- Closes the top of a cast guard on a welding robot's base, against spatter, dust and fingers.
- Datum: the centre of the guard's milled rim, which is about 121 mm front to back and 171 mm across.
- Four M5 threads in the rim, 11 mm deep, at 51 mm front and back and 76 mm to each side.
- The front wall has a gap 128 mm wide, so the rim gives no support there.
- A turning skirt passes about 10.7 mm in front of the rim at this height.
- It comes off for inspection of the stop inside.
- 400 a year.

A flat steel sheet is enough, as the rim is milled flat and nothing presses on the lid but a hand or a dropped tool. It is laser-cut from 2 mm DC01 and painted. There are no folds: a flange turned down at the front would only hang in the guard's gap.

The outline is 122 x 172 mm with 8 mm corners, so it overhangs the rim by about 0.7 mm all round and hides small errors in the casting, while the skirt still passes about 10 mm away. Four 5.5 mm holes sit over the threads. With M5 x 10 button-head screws, 8 mm of thread is engaged.

The part in CadQuery (millimetres):

```python
"""Cable box lid: the lid of the guard. x points to the front and z up from the rim.
The origin is on the robot's turning axis, so the rim's centre lies at x = -269."""

import cadquery as cq

CLEAR = {3: 3.4, 4: 4.5, 5: 5.5, 6: 6.6, 8: 9, 10: 11, 12: 13.5, 16: 18}
BOX_X0 = -330
BOX_X1 = -208
BOX_Y = 86

LID_SCREWS = [(x, y) for x in (BOX_X0 + 10, BOX_X1 - 10) for y in (-BOX_Y + 10, BOX_Y - 10)]


def plate_piece(x0, x1, y0, y1, r, thickness, holes, d):
    """A laser-cut plate on z = 0."""
    return (
        cq.Workplane("XY")
        .box(x1 - x0, y1 - y0, thickness, centered=False)
        .translate((x0, y0, 0))
        .edges("|Z")
        .fillet(r)
        .cut(cq.Workplane("XY").pushPoints(holes).circle(d / 2).extrude(thickness))
    )


result = plate_piece(BOX_X0, BOX_X1, -BOX_Y, BOX_Y, 8, 2, LID_SCREWS, CLEAR[5])
```
